This is the supply-side housing of a waterproof in-line fuse holder, 600 V, outdoors, −35 to 90 °C. We need 200,000 a year. Heights run from its back face.

- **Terminal, moulded in:** barrel 5.8 mm, collar 9.4 x 1.2 mm from 0.4, post 7 mm ending at 2.5. A wire pulls it backwards with 400 N. A heat-shrink sleeve bonds barrel to housing.
- **Spring:** 11.6 mm outside, standing at 2.5.
- **Contact disc:** 13.2 mm, back face at 17; slides back 5 mm to a stop.
- **Finger guard:** 13.4 mm tube from 18.2; weld collar 14.2 x 1.5 mm once welded, moulded at 14.4, top at 27.
- **Mating spigot:** 15.84 mm at its tip, 16 at its root; stops at 27.5. Its flange is then at 35, with a 15.6 x 1.78 mm O-ring to squeeze 15 to 30%.
- **Nut:** M22 x 1.5, mouth at 27.7 when tight, 2.2 N m. A 24 mm spanner holds the housing.

Two mould slides at most.

Seal, thread and insulation in one piece point to injection moulding in flame-retardant PBT-GF30, which barely swells in water.

The bores step outwards towards the front, so one core draws out: 12 mm for the spring, 13.4 for the contact, 14.0 for the guard, which the weld melts out to 14.2, then the socket. The step at 12 mm height is the contact's stop. The guard's seat runs 1.5 mm deeper than its collar, to catch weld flash.

The rim lies at 33.6 mm, 1.4 mm from the flange, so the ring is squeezed by 21%. The core forms this rim, so the slides leave no seam across it. The socket clears the spigot by 0.12 mm a side.

The hexagon is 23.8 mm across flats and ends at 25.8, clear of the tight nut. Tube walls are 1.8 mm or more. A 1.8 mm cone-shaped boss at the back gives the sleeve a smooth surface to bond to and thickens the resin behind the collar.

CAD program (build123d, mm):

```python
"""Line body, drawn as welded. For the mould, set melt to WELD_MELT: the guard's seat then keeps the stock that the weld melts."""

from math import ceil, radians, tan
from build123d import *

CLOSED_L = 112
DRAFT = 0.6  # tapers the straight tubes and flats
SLOPE = tan(radians(DRAFT))
BODY_D, BACK_R = 17.2, 0.3
FLOOR, BOSS_L = 2.5, 1.8  # moulded round the terminal
CORNER_R = 0.4
PROUD = 0.1  # height of pad and seam
SEAL_GAP = 1.4  # rim to flange with the spigot bottomed: 21% squeeze
LOAD_TUBE_L = 24.5
FLANGE_T = 2.5
SPIGOT_D = 16
SPIGOT_L = 7.5
SEAL_Z = LOAD_TUBE_L + FLANGE_T
BARREL_D, BARREL_OUT, EDGE = 5.8, 25, 0.2
COLLAR_D, COLLAR_T, COLLAR_COVER = 9.4, 1.2, 0.9  # knurled on its rim and buried in the body's floor
POST_D = 7  # rises from the collar to the floor of the spring chamber
STUD_D = 5
FLOOR_Z = BARREL_OUT + FLOOR
COLLAR_TOP = FLOOR_Z - COLLAR_COVER
COLLAR_Z = COLLAR_TOP - COLLAR_T
LINE_TUBE_L = 21
HEX_AF = 23.8
HEX_D = 25.4
HEX_T = 4.8
HEX_SEAM, HEX_BACK_CHAMFER, HEX_CHAMFER = 0.6, 0.4, 0.8
NECK_R = 0.3
MARK_D, MARK_DEPTH = 3.4, 0.15  # round recess in one flat
PAD_D, PAD_DROP, PAD_TURN = 2, 0.7, -102  # low pad under the hexagon
THREAD_D, PITCH = 22, 1.5  # ISO M22 x 1.5, 6H/6g; the crests are drawn at the nominal diameter
THREAD_DEPTH, THREAD_ROOT, THREAD_LEAD = 0.6 * PITCH, 0.22 * PITCH, PITCH / 4  # flanks in the middle of 6g
SOCKET_PLAY = 0.12  # a side, round the spigot
BORE_D, CHAMBER_D = 13.4, 12  # for the contact and for the spring
SOCKET_L = SPIGOT_L - SEAL_GAP
HEX_SEAM_Z = LINE_TUBE_L + HEX_SEAM
THREAD_Z = LINE_TUBE_L + HEX_T
LINE_L = CLOSED_L - 2 * BARREL_OUT - SEAL_Z - SEAL_GAP
SOCKET_Z = LINE_L - SOCKET_L
GUARD_H = 8
CONTACT_DEPTH = 16.5  # of the live contact below the guard's mouth
WELD_D, WELD_L = 14.2, 1.5  # seam of the ultrasonic shear joint round the collar, as welded
WELD_MELT = 0.2  # interference a side: the collar is moulded this much over the seam's diameter, the seat under it
SINK_D, SINK_L = WELD_D + WELD_MELT + 0.1, 0.5  # leads the collar in, and keeps the seam below the spigot's stop
TRAP_L = 1.5  # room for the flash under the collar
GUARD_Z = SOCKET_Z - SINK_L
NUT_PARKED = 3.5  # from the hexagon to the nut as delivered; the thread is drawn at least this far
SLEEVE_D = 6.5
LINE_FLARE_D = 13.6
FLARE_RIM, FLARE_L, RIM_R, THROAT_R = 0.6, 2.4, 0.8, 1.5
SLEEVE_T = (SLEEVE_D - BARREL_D) / 2
CONTACT_T = 1.2
POINT_H = 0.3
STROKE = 5
CONTACT_FACE = BARREL_OUT + GUARD_Z + GUARD_H - CONTACT_DEPTH
CONTACT_Z = CONTACT_FACE - POINT_H - CONTACT_T


def drafted(d, z, length, slope=SLOPE):
    """A round of diameter d at height z that narrows along its length, up or down."""
    with BuildPart() as part:
        with Locations(Plane((0, 0, z), (1, 0, 0), (0, 0, length))):
            Cone(d / 2, d / 2 - slope * abs(length), abs(length), align=(Align.CENTER, Align.CENTER, Align.MIN))
    return part.part


def rims(part, z):
    """The round edges at height z, smallest first."""
    level = part.edges().filter_by(GeomType.CIRCLE).filter_by(Plane.XY)
    return level.filter_by_position(Axis.Z, z - 0.01, z + 0.01).sort_by(SortBy.RADIUS)


def hexagon(flats, corners, z, length, bevel):
    """Drafted spanner flats with round corners from height z, chamfered at the far end."""
    with BuildPart() as part:
        add(drafted(corners, z, length))
        chamfer(rims(part, z + length), bevel)
        with BuildSketch(Plane.XY.offset(z)):
            RegularPolygon(flats / 2, 6, major_radius=False, rotation=30)
        extrude(amount=length, taper=DRAFT, mode=Mode.INTERSECT)
    return part.part


def flare(d, length, inset=0):
    """The outside of a sleeve, or with an inset the boss and barrel that it shrinks onto."""
    rim, throat = (d / 2, -FLARE_RIM), (SLEEVE_D / 2, -FLARE_L)
    with BuildPart() as part:
        with BuildSketch(Plane.XZ) as section:
            Polygon((-1, 1), (-1, -BARREL_OUT), (SLEEVE_D / 2, -BARREL_OUT), throat, rim, (d / 2, 1), align=None)
            fillet(section.vertices().sort_by_distance(rim)[0], RIM_R)
            fillet(section.vertices().sort_by_distance(throat)[0], THROAT_R)
            if inset:
                offset(amount=-inset)
            Rectangle(d, length, align=(Align.MIN, Align.MAX), mode=Mode.INTERSECT)
        revolve()
    return part.part


def tube(length, flare_d):
    """The back of a body, with the boss, moulded round its terminal."""
    with BuildPart() as part:
        add(drafted(BODY_D, length, -length))
        fillet(rims(part, 0), BACK_R)
        add(flare(flare_d, BOSS_L, SLEEVE_T))
        add(Pos(0, 0, -BARREL_OUT) * headed(FLOOR_Z), mode=Mode.SUBTRACT)
    return part.part


def threaded_neck(length):
    # The moulded neck is threaded all along; only the turns next to the hexagon are drawn, the rest is left plain
    root, out = THREAD_D / 2 - THREAD_DEPTH, THREAD_DEPTH + PROUD
    mouth = THREAD_ROOT / 2 + out * tan(radians(30))
    with BuildPart() as groove:
        with BuildLine():
            Helix(PITCH, PITCH, root)
        with BuildSketch(Plane.XZ):
            Polygon((root, -THREAD_ROOT / 2), (root + out, -mouth), (root + out, mouth), (root, THREAD_ROOT / 2), align=None)
        sweep(is_frenet=True)
    with BuildPart() as neck:
        with BuildSketch():
            Circle(THREAD_D / 2)
        extrude(amount=length - THREAD_LEAD)
        add(drafted(THREAD_D, length - THREAD_LEAD, THREAD_LEAD, THREAD_DEPTH / THREAD_LEAD))
        for turn in range(ceil(NUT_PARKED / PITCH)):
            add(Location((0, 0, (turn - 0.5) * PITCH), 180) * groove.part, mode=Mode.SUBTRACT)
    return neck.part


def terminal_outline(post_z, stud_l=0):
    """Half section of a terminal: barrel, collar, post and, if given a length, a stud; this part's terminal has none."""
    stud = [(STUD_D / 2, post_z), (STUD_D / 2, post_z + stud_l)] if stud_l else []
    return [(0, 0), (BARREL_D / 2 - EDGE, 0), (BARREL_D / 2, EDGE), (BARREL_D / 2, COLLAR_Z),
            (COLLAR_D / 2, COLLAR_Z), (COLLAR_D / 2, COLLAR_TOP), (POST_D / 2, COLLAR_TOP), (POST_D / 2, post_z),
            *stud, (0, post_z + stud_l)]


def headed(post_z, stud_l=0):
    """A terminal without its bores."""
    with BuildPart() as part:
        with BuildSketch(Plane.XZ):
            Polygon(*terminal_outline(post_z, stud_l), align=None)
        revolve()
        fillet(rims(part, COLLAR_Z) + rims(part, COLLAR_TOP), EDGE)
    return part.part


melt = 0

stop_z = CONTACT_Z - STROKE - BARREL_OUT
socket_d = SPIGOT_D + 2 * (SOCKET_PLAY - SLOPE * SPIGOT_L)
with BuildPart() as body:
    add(tube(LINE_TUBE_L, LINE_FLARE_D))
    add(hexagon(HEX_AF, HEX_D, HEX_SEAM_Z, -HEX_SEAM, HEX_BACK_CHAMFER))
    add(hexagon(HEX_AF, HEX_D, HEX_SEAM_Z, HEX_T - HEX_SEAM, HEX_CHAMFER))
    fillet(rims(body, LINE_TUBE_L)[1], NECK_R)
    add(Pos(0, 0, THREAD_Z) * threaded_neck(LINE_L - THREAD_Z))
    with Locations((-HEX_AF / 2, 0, LINE_TUBE_L + HEX_T / 2)):
        Cylinder(MARK_D / 2, 2 * MARK_DEPTH, rotation=(0, 90, 0), mode=Mode.SUBTRACT)
    with BuildSketch(Plane.YZ.rotated((0, 0, PAD_TURN))):
        with Locations((0, LINE_TUBE_L)):
            SlotCenterToCenter(2 * PAD_DROP, PAD_D, rotation=90)
    extrude(amount=BODY_D / 2 + PROUD)
    # Mould seam down one corner of the hexagon
    with BuildSketch(Plane.XY.offset(HEX_SEAM_Z)):
        with Locations((0, PROUD - HEX_D / 2)):
            RegularPolygon(2 * PROUD, 4)
    extrude(amount=HEX_T - HEX_SEAM - HEX_CHAMFER)
    # Spring chamber, contact bore, the guard's seat and the round socket
    add(drafted(CHAMBER_D, FLOOR, LINE_L, -SLOPE), mode=Mode.SUBTRACT)
    fillet(rims(body, FLOOR)[-1], CORNER_R)
    add(drafted(BORE_D, stop_z, LINE_L, -SLOPE), mode=Mode.SUBTRACT)
    add(drafted(WELD_D - melt, GUARD_Z, -WELD_L - TRAP_L), mode=Mode.SUBTRACT)
    add(drafted(SINK_D, SOCKET_Z, -SINK_L), mode=Mode.SUBTRACT)
    add(drafted(socket_d, SOCKET_Z, SOCKET_L, -SLOPE), mode=Mode.SUBTRACT)
    chamfer(rims(body, LINE_L)[0], EDGE)

result = body.part
```
